One conductor brings the 120 V point out of the middle of a transformer's foil winding, 300 a year. It carries 125 A continuously, and up to 33 kA for 0.25 s in an earth fault.

Datum: the foil's face, at the coil's top end; plus is forward and up. The foil runs from -10 to -370 in height. The conductor is welded to it inside an air duct that extends 10 from the foil towards the core, and it must leave by the top.

Its other end is welded onto a terminal's flat top, 28 high and 40 wide, which begins 106 forward and stays flat to 136 forward.

Another lead of the same winding passes directly above. Its underside is 28 high at the datum, rises forward at 45° and levels out at 53. The two differ by 120 V; insulating sleeving will be slipped on, but they mustn't touch.

The fault sets the section. A bar 32 x 8 mm has 256 mm², so 33 kA is 129 A/mm², which heats hot aluminium by roughly 80 K in 0.25 s. The 125 A load is only 0.5 A/mm². An 8 mm thickness also fits the 10 mm duct with 2 mm to spare.

1350 flat bar is nearly pure aluminium: it conducts well and bends cold, so the lead is cut to length and bent twice with a 12 mm inside radius. Nothing needs tooling at 300 a year.

It runs down to 365 below the coil's top, which leaves 5 mm of foil for the end of the weld. At the top, one square bend would run into the lead above. Instead the bar slopes forward at 31° and then levels out with its underside at 28 mm, resting on the terminal. The gap to the other lead is about 7.6 mm, which is why the sleeving is needed. The end overlaps the terminal by 22 mm for welding.

The model, in OpenSCAD:

```openscad
// Centre tap lead, from the middle of the foil winding to its terminal.
// z = 0 is the coil's top end. x = 0 is the bar's back, 8 behind the foil's face, and forward is -x.

$fn = 96;

BUS = 8;  // thickness of the bar
BUS_R = 12;
COIL_H = 380;
END_MARGIN = 10;
LEAD_DEPTH = COIL_H - END_MARGIN;
TAP_LEAD_W = 32;
TAP_LEAD_REACH = 136;
TAP_LEAD_KNEE = 12;
TAP_LEAD_RAMP = 40;
TAP_LEAD_LAND = 5;  // foil left below its end, for the weld
LOW_RISE = 36;
TAP_LEAD_PATH = [
    [0, TAP_LEAD_LAND - LEAD_DEPTH],
    [0, TAP_LEAD_KNEE],
    [-TAP_LEAD_RAMP, LOW_RISE],
    [-TAP_LEAD_REACH, LOW_RISE]
];

function heading(a, b) = atan2(b.y - a.y, b.x - a.x);

function left(angle) = [-sin(angle), cos(angle)];

// The corner between two headings, moved so far to the left of the path.
function beside(point, from, to, distance) =
    let (a = left(from), b = left(to))
    point + (a + b) * distance / (1 + a * b);

// Arc of a left bend, from one heading to the next.
function bend(centre, radius, from, to) =
    let (steps = ceil($fn * (to - from) / 360))
    [for (i = [0:steps]) centre - radius * left(from + (to - from) * i / steps)];

// One face of the stock, so far to the left of a path that bends left.
function face(path, distance, centre_distance) =
    let (
        last = len(path) - 1,
        headings = [for (k = [0:last - 1]) heading(path[k], path[k + 1])]
    )
    [
        path[0] + distance * left(headings[0]),
        for (k = [1:last - 1])
            each bend(
                beside(path[k], headings[k - 1], headings[k], centre_distance),
                centre_distance - distance, headings[k - 1], headings[k]
            ),
        path[last] + distance * left(headings[last - 1])
    ];

// Section of bent stock. The path runs along one face through the sharp corners, with the metal to its left.
module bent_section(path, thickness, radius) {
    near = face(path, 0, thickness + radius);
    far = face(path, thickness, thickness + radius);
    polygon(concat(near, [for (i = [len(far) - 1:-1:0]) far[i]]));
}

rotate([90, 0, 0])
    linear_extrude(height = TAP_LEAD_W, center = true)
        bent_section(TAP_LEAD_PATH, BUS, BUS_R);
```
